A slide switch has to stand at the edge of a robot's 3 mm deck, facing outward, with its face plate behind the edge. The deck has two 3.4 mm holes, 30 mm apart, 9 mm in from the edge.

The switch has a 38 x 10 mm face plate with two M3 tapped ears, 30 mm apart. Its body, 23 x 13 mm, reaches 8 mm behind the plate's front, and solder lugs go 5 mm further. The knob is 5.5 mm square, stands 7 mm out of the plate and slides 5 mm lengthwise. There is 43 mm of height above the deck.

A pupil's thumb may push on it with 20 N. It is for indoor use, one per robot, 1,000 a year.

An angle does the job: a foot on the deck and an upright at its edge. I cut it from 1 mm mild steel by laser and bend it once, which needs no special tool at this quantity. It is blackened against rust.

The upright is 40 mm long, 1 mm more than the switch's plate at each end, and 16 mm high. The switch's centre is 9.5 mm above the deck, so its body clears the foot by 2 mm.

The window is 12 x 7 mm. The knob sweeps 10.5 x 5.5 mm, which leaves 0.75 mm on every side. The knob still stands 6 mm out.

The foot is 13 mm deep, with its two holes 30 mm apart. There the screw heads pass beside the 23 mm body. A 20 N push gives 20 × 9.5 = 190 N mm. Across the foot at its holes, 33 mm of metal is left, so the stress is about 34 MPa, far below yield.

The model, in FreeCAD:

```python
"""Switch bracket. An angle: the foot lies on z = 0, and the switch's face plate bears on the upright at y = 0. The deck's edge is at y = 1."""

import math

import FreeCAD as App
import Part
from FreeCAD import Vector

M3_CLEAR = 3.4
POWER_HOLE_PITCH = 30
KNOB_W = 5.5
KNOB_TRAVEL = 5
POWER_Z = 9.5
BRACKET_L, BRACKET_H, BRACKET_FOOT, BRACKET_T, BRACKET_BEND, BRACKET_CORNER = 40, 16, 13, 1, 1, 2  # the angle that holds the power switch
BRACKET_HOLE_Y, BRACKET_WINDOW, WINDOW_CORNER = -8, (KNOB_W + KNOB_TRAVEL + 1.5, KNOB_W + 1.5), 0.5


def section_point(y, z):
    return Vector(-BRACKET_L / 2, y, z)


# both radii of the bend share one centre
bend_y, bend_z = -BRACKET_BEND, BRACKET_T + BRACKET_BEND
outer = BRACKET_BEND + BRACKET_T
inner_mid = BRACKET_BEND * math.sqrt(0.5)
outer_mid = outer * math.sqrt(0.5)

section = Part.Wire([
    Part.LineSegment(section_point(-BRACKET_FOOT, 0), section_point(bend_y, 0)).toShape(),
    Part.Arc(section_point(bend_y, 0), section_point(bend_y + outer_mid, bend_z - outer_mid), section_point(BRACKET_T, bend_z)).toShape(),
    Part.LineSegment(section_point(BRACKET_T, bend_z), section_point(BRACKET_T, BRACKET_H)).toShape(),
    Part.LineSegment(section_point(BRACKET_T, BRACKET_H), section_point(0, BRACKET_H)).toShape(),
    Part.LineSegment(section_point(0, BRACKET_H), section_point(0, bend_z)).toShape(),
    Part.Arc(section_point(0, bend_z), section_point(bend_y + inner_mid, bend_z - inner_mid), section_point(bend_y, BRACKET_T)).toShape(),
    Part.LineSegment(section_point(bend_y, BRACKET_T), section_point(-BRACKET_FOOT, BRACKET_T)).toShape(),
    Part.LineSegment(section_point(-BRACKET_FOOT, BRACKET_T), section_point(-BRACKET_FOOT, 0)).toShape(),
])
bracket = Part.Face(section).extrude(Vector(BRACKET_L, 0, 0))

# the free corners of the foot and of the upright
corners = [
    e for e in bracket.Edges
    if abs(abs(e.CenterOfMass.x) - BRACKET_L / 2) < 1e-4
    and (abs(e.CenterOfMass.y + BRACKET_FOOT) < 1e-4 or abs(e.CenterOfMass.z - BRACKET_H) < 1e-4)
]
bracket = bracket.makeFillet(BRACKET_CORNER, corners)

window_w, window_h = BRACKET_WINDOW
window = Part.makeBox(window_w, BRACKET_T, window_h, Vector(-window_w / 2, 0, POWER_Z - window_h / 2))
window = window.makeFillet(WINDOW_CORNER, [e for e in window.Edges if e.BoundBox.YLength > BRACKET_T / 2])

cuts = [window]
for x in (-POWER_HOLE_PITCH / 2, POWER_HOLE_PITCH / 2):
    cuts.append(Part.makeCylinder(M3_CLEAR / 2, BRACKET_T, Vector(x, 0, POWER_Z), Vector(0, 1, 0)))
    cuts.append(Part.makeCylinder(M3_CLEAR / 2, BRACKET_T, Vector(x, BRACKET_HOLE_Y, 0)))

result = bracket.cut(cuts)
Part.show(result)
```
